Between its tracks, the tail of a pool cleaner can scrape on steps and on the pool's rim. Two small free-running wheels under the tail are to touch first.

- Each turns on a fixed steel pin, 4 mm across, whose axis lies 71.4 mm from the axle of the track wheels at that end.
- Measured from the same axle, the tail reaches about 82 mm and the tracks 85 mm. The wheel must stand out past the tail, yet stay inside the tracks, or it would lift them when the cleaner rears up a wall.
- The well round the wheel has a radius of 13.5 mm about the pin and is 13 mm wide.
- Worst load: the cleaner is dragged over the rim with 100 N on both wheels, so 50 N on each.
- It runs wet and ungreased, with fine grit, in chlorinated water.
- 80,000 a year.

The two reaches allow a radius between about 10.6 and 13.6 mm. I take 12 mm: the wheel then reaches 83.4 mm, past the tail and 1.6 mm inside the tracks, with 1.5 mm of room in its well.

Acetal runs on steel in water without grease, and needs no separate bush. The bore is 4.24 mm, loose enough for fine grit to wash through. It uses the full width of 12 mm, so 50 N give only about 1 MPa on the pin (50 ÷ (4 × 12)). The width also leaves 0.5 mm a side in the well.

A solid wheel this thick would sink and void in the mould. It is therefore a hub and a rim of a little over 2 mm each, joined by a 2.2 mm web in the middle. The mould parts through that web, so both sides are drafted alike. The rim's edges are rounded by 1 mm.

The part in build123d (millimetres):

```python
"""Support wheel."""

from build123d import *

CASTOR_D = 24
CASTOR_W = 12
CASTOR_PIN = 4


def outline(points, plane=Plane.XY):
    """A face through corners (u, v) or (u, v, radius)."""
    face = Face(Wire.make_polygon([p[:2] for p in points]))
    for u, v, r in (p for p in points if len(p) > 2 and p[2]):
        face = face.fillet_2d(r, [face.vertices().sort_by_distance((u, v, 0))[0]])
    return plane * face


def turned(points):
    """A body of revolution about z, from its section (r, z) or (r, z, radius)."""
    return Solid.revolve(outline(points, Plane.XZ), 360, Axis.Z)


r, w = CASTOR_D / 2, CASTOR_W / 2
with BuildPart() as wheel:
    add(turned([(CASTOR_PIN / 2 + 0.12, -w), (4.2, -w), (4.4, -1.1), (r - 2.4, -1.1), (r - 2.2, -w), (r - 0.2, -w, 1), (r, 0),
                (r - 0.2, w, 1), (r - 2.2, w), (r - 2.4, 1.1), (4.4, 1.1), (4.2, w), (CASTOR_PIN / 2 + 0.12, w)]))

result = wheel.part
```
